Closes a pool cleaner's flooded gearbox and helps to hang it. Datum: split plane and output axis; x outward, (y, z), mm.
- 4 mm pins end at: x 4, (−123.1, 16.6); x 24, (−101.4, −4.2); x 29, (−71.4, −4.2) and (−59.8, 39.3).
- Gears on them reach radius 23.8, and stop at x −6.5, 16.9 and 24.7, the last 8 mm of each being a pinion of radius 8.8; the last pin has a disc of radius 38.8 up to x 24.5.
- Output gear: radius 31.3, to x 1.6. Its tapered sleeve, about 14.5 diameter, runs on to x 25. A link and a slider ride on it, up to x 17.2 but for a peg in the disc; they reach toward the pins, and elsewhere keep within radius 32.5.
- Case bosses, 2.9 screws: (−152.7, 24.5), (−111.9, −32.9), (−60, −32.5), (38, −6.7), (−22.4, 65.5), (−92, 71.6).
- Body posts end at x 38, (−59.8, 76.7), pulling the cover up with 54 N, and x 31, (0, 27.7), pushing it down with 30 N; 3.5 screws.
- Silt and air must escape.
- 100,000 a year.

The gears end at very different heights, so a flat cover would be 28 mm deep everywhere and need long posts to the short pins. This one steps out to 6, 20 and 28 mm, each level only over the parts that reach it. Rounded lobes follow the gears, with 2 mm walls.

Bosses come down to 0.3 mm from the gears. They hold the pins in blind seats and limit the gears' end play. The output sleeve gets a 6.5 mm long bearing in the cover itself, with 0.2 mm of play, because it sets a gear mesh.

Two channel-shaped feet with 3 mm webs stand out to the body's posts; their depth of 12 mm resists the 54 N pull in bending.

Six notches in the joint, three at the crowns and three at the feet of lobes, let out air and silt. ABS is injection moulded: it holds the pin positions, and only the feet's holes need side pins.

The part in CadQuery (millimetres):

```python
"""Gearbox cover. The program's x, y and z are the brief's y, z and x; the split lies at z = 46, and the output axis at x = 48.9, y = 113.3."""

from math import acos, atan2, cos, degrees, dist, radians, sin, sqrt, tan
import cadquery as cq

DRAFT = 1
PLAY, CLOSE_PLAY = 0.3, 0.2  # wet plastic bearings, on the diameter; the second where they set a mesh
INLET_Y = -87
OUTLET_Y = -5
TYRE_D = 95
WHEEL_Y, WHEEL_Z = 142, TYRE_D / 2
SIDE_MODULE, SPOKED_TEETH, WHEEL_TEETH = 1.5, 40, 32
GEAR_RISE = 35
TURBINE = ((INLET_Y + OUTLET_Y) / 2, 140)
BOX_MODULE = 1.25
PINION_TEETH = 12
STAGE_TEETH = 36
IDLER_TEETH = 16
OUTPUT_TEETH = 48
STAGE_W, STAGE_L, LAYER_STEP, LAYER_X = 7, 15, 7.8, 24.5
SPLIT_X, CASE_WALL, CASE_EDGE_R = 46, 2, 3
FIRST_STEP_X, SECOND_STEP_X, COVER_X = 52, 66, 74  # the cover steps out only as far as the gears under it reach
PIN_D, PIN_X, PIN_LENGTHS = 4, 20, (30, 50, 55, 55)
HUB_D = 15
HUB_END_X = 71
LINK_MID = 165
LINK_SWING = 20
CAM_T = 7
VENT_W = 6
LOBE_BLEND = 14


def polar(r, angle, about=(0, 0)):
    return about[0] + r * cos(radians(angle)), about[1] + r * sin(radians(angle))


def bearing(a, b):
    return degrees(atan2(b[1] - a[1], b[0] - a[0]))


def both_sides(half):
    """A right half (x, y) and its mirror image, as one run of points."""
    return [*half, *((-x, y) for x, y in reversed(half))]


def rod(d, z0, z1, at=(0, 0), draft=DRAFT):
    """A round of diameter d at z0 that narrows toward z1."""
    height = abs(z1 - z0)
    return cq.Solid.makeCone(d / 2, d / 2 - height * tan(radians(draft)), height, cq.Vector(*at, z0), cq.Vector(0, 0, z1 - z0))


def core_pin(d, root, tip, at=(0, 0)):
    """A hole of diameter d at its tip, which widens by the least draft toward its root."""
    return rod(d, tip, root, at, -0.55)


def lead_in(d, face, inward, at=(0, 0)):
    """The chamfer at the mouth of a bore; inward is 1 or -1 along z."""
    return rod(d + 1, face, face + 0.7 * inward, at, 45)


def apex(a, b, reach):
    """The point at reach from both a and b, to the left of the line from a to b."""
    return polar(reach, bearing(a, b) + degrees(acos(dist(a, b) / 2 / reach)), a)


def layer(k):
    return LAYER_X + k * LAYER_STEP


WHEEL = (WHEEL_Y, WHEEL_Z)
SPOKED_SPAN = SIDE_MODULE * SPOKED_TEETH
END_GEAR = polar(SIDE_MODULE * (SPOKED_TEETH + WHEEL_TEETH) / 2, 180 - GEAR_RISE, WHEEL)
OUTPUT = apex((0, END_GEAR[1]), END_GEAR, SPOKED_SPAN)
STAGE_SPAN = BOX_MODULE * (PINION_TEETH + STAGE_TEETH) / 2
LINK_R = BOX_MODULE * (IDLER_TEETH + OUTPUT_TEETH) / 2
PAIR_HALF = BOX_MODULE * STAGE_TEETH / 2
PAIR_REACH = polar(LINK_R, LINK_SWING / 2)[0] + sqrt((BOX_MODULE * (IDLER_TEETH + STAGE_TEETH) / 2) ** 2 - (PAIR_HALF - polar(LINK_R,
    LINK_SWING / 2)[1]) ** 2)
LOWER_GEAR, UPPER_GEAR = (polar(PAIR_HALF, LINK_MID + way * 90, polar(PAIR_REACH, LINK_MID, OUTPUT)) for way in (1, -1))
SECOND_STAGE = polar(STAGE_SPAN, 180, LOWER_GEAR)
FIRST_STAGE = apex(SECOND_STAGE, TURBINE, STAGE_SPAN)
PINS = [FIRST_STAGE, SECOND_STAGE, LOWER_GEAR, UPPER_GEAR]
HUB_MID_X = layer(2) + STAGE_W / 2
LOBES = [(FIRST_STAGE, 28), (SECOND_STAGE, 28), (LOWER_GEAR, 28), (OUTPUT, 36), (UPPER_GEAR, 43)]
COVER_STEPS = [(FIRST_STEP_X, LOBES), (SECOND_STEP_X, LOBES[1:]), (COVER_X, [(LOWER_GEAR, 15), LOBES[-1]])]
BOX_LUGS = [polar(LOBES[k][1] + 2.6, angle, LOBES[k][0]) for k, angle in ((0, 165), (1, -110), (2, -68), (3, -10), (4, 35), (4, 135))]
FOOT_T = 3
FEET = [(COVER_X + 10, UPPER_GEAR[0], 190), (SECOND_STEP_X + 11, OUTPUT[0], 141)]


def lobed(lobes, blend_r, depth, z):
    """The outline at z round circles (centre, radius), given anticlockwise, with blends between them; depth sinks it."""
    joints = []
    for (a, ra), (b, rb) in zip(lobes, [*lobes[1:], lobes[0]]):
        span, to_a, to_b = dist(a, b), ra + blend_r, rb + blend_r
        hub = polar(to_a, bearing(a, b) - degrees(acos((span ** 2 + to_a ** 2 - to_b ** 2) / (2 * span * to_a))), a)
        joints.append((bearing(a, hub), polar(ra - depth, bearing(a, hub), a), polar(rb - depth, bearing(b, hub), b), bearing(b, hub)))
    sketch = cq.Workplane("XY", origin=(0, 0, z)).moveTo(*joints[-1][2])
    for (centre, r), (*_, start), (end, leave, onward, _) in zip(lobes, [joints[-1], *joints], joints):
        middle = polar(r - depth, start + (end - start) % 360 / 2, centre)
        sketch = sketch.threePointArc(middle, leave).tangentArcPoint(onward, relative=False)
    return sketch.close().val()


def foot(place, root):
    """A channel that stands out from root, and carries the screw of one of the body's posts in its web."""
    x, y, z = place
    sections = []
    for end in (root, x + 6):
        inset = (end - root) * tan(radians(0.55))
        channel = [(6.8 - inset, -inset), (6.8 - inset, -12 + inset), (4.3 + inset, -12 + inset), (4.3 + inset, -FOOT_T - 0.1 + inset)]
        points = [cq.Vector(y + u, z + 0.1 + v, end) for u, v in both_sides(channel)]
        sections.append(cq.Wire.makePolygon(points, close=True))
    return cq.Solid.makeLoft(sections, True)


def foot_hole(place, above=1):
    x, y, z = place
    return cq.Workplane("XZ", origin=(y, z + above, x)).circle(3.9 / 2).extrude(FOOT_T + 0.5 + above)


def hub_d(x):
    """The output sleeve's diameter at x; the bores that run on it have the same draft."""
    return HUB_D - 2 * abs(x - HUB_MID_X) * tan(radians(0.55))


def gearbox_vents():
    """Notches in the joint: the air leaves at the crown of three lobes, and water and silt at the foot of three."""
    places = [(*LOBES[k], angle) for k, angle in ((0, 90), (3, 90), (4, 100), (1, -90), (2, -92), (3, -90))]
    return [
        cq.Workplane(cq.Plane(origin=(*centre, SPLIT_X), xDir=(*polar(1, angle), 0), normal=(0, 0, 1)))
        .center(r - 1, 0)
        .rect(6, VENT_W)
        .extrude(VENT_W / 2, taper=3)
        for centre, r, angle in places
    ]


def gearbox_dish(steps, depth):
    """A half of the gearbox as a solid, depth under its skin; each step stands a little inside the one before."""
    dish = cq.Workplane("XY")
    for k, (back, lobes) in enumerate(steps):
        sink, top = depth + 0.3 * k, back - depth
        narrowing = (top - SPLIT_X) * tan(radians(DRAFT))
        step = cq.Solid.makeLoft([
            lobed(lobes, LOBE_BLEND, sink, SPLIT_X),
            lobed(lobes, LOBE_BLEND, sink + narrowing, top),
        ], True)
        dish = dish.union(cq.Workplane(obj=step).faces(">Z").edges().fillet(CASE_EDGE_R - depth))
    return dish


backs = [FIRST_STEP_X, SECOND_STEP_X, COVER_X, COVER_X, SECOND_STEP_X]
tips = [layer(0) + STAGE_L + PLAY, layer(3) + STAGE_L + PLAY, layer(4) + STAGE_L + PLAY, layer(5) + CAM_T + PLAY, layer(5)]
seats = [PIN_X + length + 0.3 for length in PIN_LENGTHS]

# A dish from the split to its back, with lugs for the screws
cover = gearbox_dish(COVER_STEPS, 0)
for at in BOX_LUGS:
    cover = cover.union(rod(8, SPLIT_X, SPLIT_X + 3, at))
cover = cover.cut(gearbox_dish(COVER_STEPS, CASE_WALL))

# A boss up to each pin's last gear, and a cap where the pin reaches through the back
for at, back, tip in zip([*PINS, OUTPUT], backs, tips):
    cover = cover.union(rod((HUB_D + 4.6 if at == OUTPUT else 8) + abs(tip - back) / 50, back - 1, tip, at, 0.55))
for at, back, seat in zip(PINS, backs, seats):
    if seat > back - 1:
        cover = cover.union(rod(8.2, back, seat + 1.2, at))
cover = cover.union(rod(HUB_D + 4.6, backs[-1], HUB_END_X - 1, OUTPUT))

# Bores, vents and screw holes
for at, tip, seat in zip(PINS, tips, seats):
    cover = cover.cut(core_pin(PIN_D + 0.05, tip - 1, seat, at))
cover = cover.cut(rod(hub_d(tips[-1]) + CLOSE_PLAY, tips[-1], HUB_END_X, OUTPUT, 0.55))
cover = cover.cut(lead_in(hub_d(tips[-1]), tips[-1], 1, OUTPUT))
for vent in gearbox_vents():
    cover = cover.cut(vent)
cover = cover.cut(cq.Workplane("XY", origin=(0, 0, SPLIT_X)).pushPoints(BOX_LUGS).circle(3.3 / 2).extrude(4))

for place, back in zip(FEET, (COVER_X, SECOND_STEP_X)):
    cover = cover.union(foot(place, back - 1)).cut(foot_hole(place))

result = cover
```
